The output of a robot joint needs its central piece. It takes up to 74 N m from a gear cup, passes it to a torque sensor, and bears the same moment as tilt. Heights run toward the output.

- Bearing: bore 40, inner ring from -2 to 8.
- Lip seal for a 45 mm shaft, from 8.4 to 12.4.
- Sensor: sits at 14.5, bored 13.5, and is centred on 45 mm.
- Gear cup: boss with a 20 mm bore, 36 outside, 3 thick; between it and the bearing lies a 2.5 mm plate that clamps the inner ring.
- A slip ring, 12.5 x 19.5, starts at -1.8; its 6.35 mm hose runs on toward the motor.
- At the motor's end a bearing of 15 mm bore, from -39.9 to -35.9, and an encoder disc below it must turn with the output. Between the gear cup and this bearing, the rotor runs around the output's shaft with a 16.6 mm bore.

The flange faces may be greasy: count on a friction of 0.11. We build 1,200 a year.

The encoder disc must run true to the output bearing, so flange and hollow shaft are one piece, 57 mm long, turned from 7075 for the sake of its many short threads.

A 20 mm pilot centres the cup. The 40 mm seat ends in a shoulder faced 0.03 mm low, so that the plate pinches the bearing's inner ring. The 45 mm flange above it is the seal's track and the sensor's pilot at once. Bare 7075 is too soft for that: the lip would wear a groove and let grease out. So the flange's rim is hard-anodised, 0.04 mm thick, and polished, and measures 45 mm after that. Half of the layer grows outward, so the rim is turned about 0.04 mm under size. All else is masked: the same layer on the shoulder would add 0.02 to the pinch of 0.03, and it would tighten the threads.

Friction carries the torque. Eleven M4 screws of class 12.9, at 4.7 kN each on a 29 mm circle, hold 11 x 4.7 x 0.11 x 14.5 = 82 N m. Nine toward the sensor, on 34 mm, hold 79. The margin over 74 is small, so tightening must be controlled. The two patterns are turned by 15 degrees, because their holes overlap in depth. A dowel on each side only sets the angle.

The tube is 15.8 mm outside, 0.4 mm clear of the rotor all round, and its 8 mm bore passes the hose. A wider bore at the top takes the slip ring.

The part in CadQuery (millimetres):

```python
"""Large output hub."""

import math
import cadquery as cq

SLIP, BOND = 0.04, 0.06  # on the diameter: play of a pilot, glue line
DOWEL_PRESS = 0.03
PINCH = 0.03  # a shoulder is faced to suit its crossed roller bearing, and clamps it by this much
LEAD = 0.4  # lead-in chamfers
THIN_BOARD = 1.2

bearing, seal = (40, 65, 10), (45, 52, 4)
cup_long = 14
boss = (20, 36, 3)
cup_circle, cup_screw = 14.5, (4, 12)
stack, winding = 10, 4.5
hub_circle, hub_screw = 17, (4, 10)
dowel = (4, 10)
sensor_thick = 7

CUP_DOWELS = (15,)
HUB_DOWELS = (30,)
CUP_SCREWS = tuple(range(45, 346, 30))
HUB_SCREWS = tuple(a for a in range(60, 361, 30) if a % 180 != 90)  # between the cup's; two places are left to the sensor board's screws
BEARING_FLOOR = -2
CLAMP_PLATE = 2.5
SUPPORT_FLOOR = 2.5
COVER_PLATE = 3
SHAFT_BEARING = (15, 21, 4)
TUBE_D = 15.8
TUBE_BORE = 8
OUTPUT_RING_FACE, OUTPUT_RING_LONG = 1.5, 4
READER_GAP = 1.7  # from the rings' faces to the drive board
SLIP_RING = (12.5, 19.5)
WIRE_HOSE_LONG, WIRE_HOSE_PROUD = 46, 1.5  # a soft coupling: pushed on the slip ring's spindle, squeezed in the drive board's hole

# heights along the axis
bearing_top = BEARING_FLOOR + bearing[2]
cap_top = bearing_top + seal[2] + 0.5
hub_top = cap_top + 2
cup_floor = BEARING_FLOOR - CLAMP_PLATE
ring_back = cup_floor - cup_long
floor = ring_back - SUPPORT_FLOOR
stack_front = floor - 2 - winding
stack_back = stack_front - stack
cover_back = stack_back - winding - 0.6 - COVER_PLATE
ring_face = cover_back + READER_GAP
hub_end = ring_face + OUTPUT_RING_FACE
shaft_bearing = ring_face + OUTPUT_RING_LONG
board_back = cover_back - THIN_BOARD
hose_end = board_back - WIRE_HOSE_PROUD
slip_ring = hose_end + WIRE_HOSE_LONG + 0.5
PITCH = {4: 0.7}


def polar(r, angle):
    return (r * math.cos(math.radians(angle)), r * math.sin(math.radians(angle)))


def profile(*corners):
    """Half section of a turned piece: corners (radius, z), or (radius, z, chamfer)."""
    points = []
    for before, corner, after in zip(corners[-1:] + corners[:-1], corners, corners[1:] + corners[:1]):
        at = cq.Vector(*corner[:2])
        if corner[2:]:
            points += [at + (cq.Vector(*other[:2]) - at).normalized() * corner[2] for other in (before, after)]
        else:
            points.append(at)
    return cq.Workplane("XZ").polyline(points).close()


def drills(circle, angles, z, d, depth, tap=0, down=False):
    """What the drills take away, as one solid a hole."""
    r = (d - PITCH[d] if tap else d) / 2
    thread = [(d / 2, -tap), (r, -tap)] if tap else []
    point = r * math.tan(math.radians(31))
    tool = profile((0, 0.1), (d / 2, 0.1), *thread, (r, -depth), (0, -depth - point)).revolve(360, (0, 0), (0, 1))
    if down:
        tool = tool.rotate((0, 0, 0), (1, 0, 0), 180)
    return (
        cq.Workplane("XY", origin=(0, 0, z))
        .pushPoints([polar(circle, a) for a in angles])
        .eachpoint(lambda loc: tool.val().moved(loc), True)
    )


def tapped(circle, angles, z, d, grip, down=False):
    """Threads for screws that go in by grip."""
    return drills(circle, angles, z, d, round(grip + 4 * PITCH[d], 1), tap=round(grip + 2 * PITCH[d], 1), down=down)


def dowel_seats(circle, angles, z, d, depth, down=False):
    return drills(circle, angles, z, round(d - DOWEL_PRESS, 2), depth + 0.8, down=down)


sensor_under_head = sensor_thick - hub_screw[0] - 0.2

pilot, pilot_end, flange = boss[0] / 2 - SLIP / 2, cup_floor - boss[2], seal[0] / 2  # the flange's rim is hard-anodised and polished, and drawn at its finished size
journal, shoulder = SHAFT_BEARING[0] / 2, shaft_bearing + SHAFT_BEARING[2]
nest = (SLIP_RING[0] + BOND) / 2

hub = profile(
    (TUBE_BORE / 2, hub_end, 0.3),
    (journal, hub_end, LEAD),
    (journal, shoulder),
    (TUBE_D / 2, shoulder),
    (TUBE_D / 2, pilot_end),
    (pilot, pilot_end, 0.3),
    (pilot, BEARING_FLOOR),
    (bearing[0] / 2, BEARING_FLOOR, LEAD),
    (bearing[0] / 2, bearing_top - PINCH),
    (flange, bearing_top - PINCH),
    (flange, hub_top, 0.6),
    (nest, hub_top, LEAD),
    (nest, slip_ring),
    (TUBE_BORE / 2, slip_ring),
).revolve(360, (0, 0), (0, 1))

hub = (
    hub
    .cut(tapped(hub_circle, HUB_SCREWS, hub_top, hub_screw[0], hub_screw[1] - sensor_under_head))
    .cut(tapped(cup_circle, CUP_SCREWS, BEARING_FLOOR, cup_screw[0], cup_screw[1] - boss[2] - CLAMP_PLATE, down=True))
    .cut(dowel_seats(hub_circle, HUB_DOWELS, hub_top, dowel[0], dowel[1] / 2))
    .cut(dowel_seats(cup_circle, CUP_DOWELS, BEARING_FLOOR, dowel[0], dowel[1] - boss[2] - CLAMP_PLATE, down=True))
)

result = hub
```
